When the satellite is craned, one of its three slings hangs plumb through a hole in the instrument deck. The hole's raw edge would cut the sling, and the sling would crush the edge. A lining is wanted.

- Hole: 44 mm, straight through 16 mm of deck: two 1 mm aluminium skins with honeycomb between them.
- Free passage for the sling: at least 36 mm.
- The deck's nearest edge is 37 mm from the hole's axis.
- It goes in from above, must not drop through, and stays on board in flight.
- The sling may rub at either end, but the lining bears no lifting load.
- One piece a year.

A sleeve with a lip does it. The sleeve is 43.8 mm outside, 0.1 mm a side under the hole, and reaches the full 16 mm, so it covers both skins and the honeycomb. Its 40 mm bore leaves a wall of 1.9 mm, enough for rubbing alone.

The lip is 51.8 mm across and 1.5 mm thick. It stops the sleeve from dropping through, offers a ring for adhesive on the upper skin, and stays 11 mm inside the deck's edge. Both ends of the bore have a 0.8 mm chamfer, because the sling touches there first.

Phenolic laminate is light and hard-wearing, and doesn't scratch the skins. For a single round piece, turning is the direct way: bore and outside in one chucking, part off, then face and chamfer the lip.

CAD program (OpenSCAD, mm):

```openscad
// Sling liner.

$fn = 96;

LINER_WALL = 2;  // from the hole's edge in to the bore
LINER_LIP = 4;   // from the sleeve out to the lip's rim
DECK_T = 16;
DECK_WAYS = [[-150, -120, 54], [308, -372, 28], [-198, -418, 44]];  // two for the harness, and one plumb over the third hoisting eye for its sling

d = DECK_WAYS[2][2];
thick = DECK_T;

r = d / 2 - 0.1;
bore = d / 2 - LINER_WALL;

// A solid of revolution about z, from [radius, height] points.
module turned(profile) {
    rotate_extrude()
        polygon(profile);
}

turned([
    [bore + 0.8, -thick],
    [r, -thick],
    [r, 0],
    [r + LINER_LIP, 0],
    [r + LINER_LIP, 1.5],
    [bore + 0.8, 1.5],
    [bore, 0.7],
    [bore, 0.8 - thick]
]);
```
